Design the shell of a bicycle's front hub; the axle and bearings are others' work. All positions are from the hub's middle, along the axle.

Two hardened bearing cups, 26.06 mm outside and 8 mm deep, are pressed in from the ends, with their floors 33 mm out. A 10 mm axle runs through. The fork's ends are 100 mm apart inside. Thirty-six 2 mm spokes with bent elbows hook into the shell, half at each side, 30 mm out and on a 41 mm circle. The two sides are staggered by half a step, and spokes leave alternately inside and outside.

Each spoke pulls with about 1 kN. The wheel carries some 600 N plus bumps. The brake works on the rim, so the hub passes no braking torque. It should look bright for years in the rain. 30,000 a year.

Both cup seats must share one axis, or the bearings bind. I turn the shell from solid 6061-T6 bar and polish it. The seats open at opposite ends, so the second is bored after the shell is turned round. A collet on the first end's 31 mm outside, which is turned in one setting with its seat, keeps the two true to each other. Aluminium is light, but a bare polish goes dull in rain and road salt. The polished shell must therefore be clear anodised, about 0.01 mm thick, with the cup seats plugged so that they keep their size.

The seats are 26 mm bores, 8 mm deep, for a 0.06 mm press, with 2.5 mm of wall round them. Between them the barrel narrows to 22 mm outside and 14 mm inside. That is enough without braking torque, and clears the axle by 2 mm.

The flanges are 49 mm across and 3 mm thick. Each has eighteen 2.6 mm holes, with 2.7 mm of metal to the edge. A spoke's 1 kN shears that edge at about 75 MPa. The outer rim of each flange is bevelled, because the outer spokes lie on it.

The shell is 82 mm long, which leaves 9 mm at each end for the bearing's cone and locknut.

The part in FreeCAD (millimetres):

```python
"""Front hub."""

import math

import FreeCAD as App
import Part
from FreeCAD import Vector

BLADE_WALL = 1.5
BLADE_Y = 51.5
SPOKES = 36
SPOKE_HOLE = 2.6
FLANGE_D, FLANGE_T, FLANGE_Y, SPOKE_CIRCLE, BARREL_D, HUB_END_D, HUB_BORE, FLANGE_BEVEL = 49, 3, 30, 41, 22, 31, 14, (3, 1)
HUB_CUP_D = 26
HUB_CUP_H = 8
CONE_H = 12
LOCKNUT_H = 5
FRONT_SPACING = 2 * (BLADE_Y - BLADE_WALL)


def cup_floor(spacing):
    """From a hub's middle to the floor of its cup."""
    return spacing / 2 - LOCKNUT_H - CONE_H


spacing = FRONT_SPACING

end, inner = cup_floor(spacing) + HUB_CUP_H, FLANGE_Y - FLANGE_T / 2
profile = Part.makePolygon([
    Vector(x, 0, z)
    for x, z in [
        (HUB_BORE / 2, 0),
        (BARREL_D / 2, 0),
        (BARREL_D / 2, 12),
        (HUB_END_D / 2, inner),
        (FLANGE_D / 2, inner),
        (FLANGE_D / 2, inner + FLANGE_T - FLANGE_BEVEL[1]),
        (FLANGE_D / 2 - FLANGE_BEVEL[0], inner + FLANGE_T),  # the outer spokes lie on the bevel
        (HUB_END_D / 2, inner + FLANGE_T),
        (HUB_END_D / 2, end),
        (HUB_CUP_D / 2, end),
        (HUB_CUP_D / 2, end - HUB_CUP_H),
        (HUB_BORE / 2, end - HUB_CUP_H),
        (HUB_BORE / 2, 0),
    ]
])
half = Part.Face(profile).revolve(Vector(0, 0, 0), Vector(0, 0, 1), 360)
for r, z, fillet in ((HUB_END_D / 2, inner, 2.5), (BARREL_D / 2, 12, 25)):
    edges = [
        e for e in half.Edges
        if isinstance(e.Curve, Part.Circle)
        and abs(e.Curve.Radius - r) < 1e-4
        and abs(e.Curve.Center.z - z) < 1e-4
    ]
    half = half.makeFillet(fillet, edges)
hub = half.fuse(half.mirror(Vector(0, 0, 0), Vector(0, 0, 1)))

# the holes of one flange stand midway between those of the other
holes = []
for z, start in ((inner, 0), (-inner - FLANGE_T, 360 / SPOKES)):
    for i in range(SPOKES // 2):
        a = math.radians(start + i * 360 / (SPOKES // 2))
        centre = Vector(SPOKE_CIRCLE / 2 * math.cos(a), SPOKE_CIRCLE / 2 * math.sin(a), z)
        holes.append(Part.makeCylinder(SPOKE_HOLE / 2, FLANGE_T, centre))
hub = hub.cut(holes)

result = hub
Part.show(result)
```
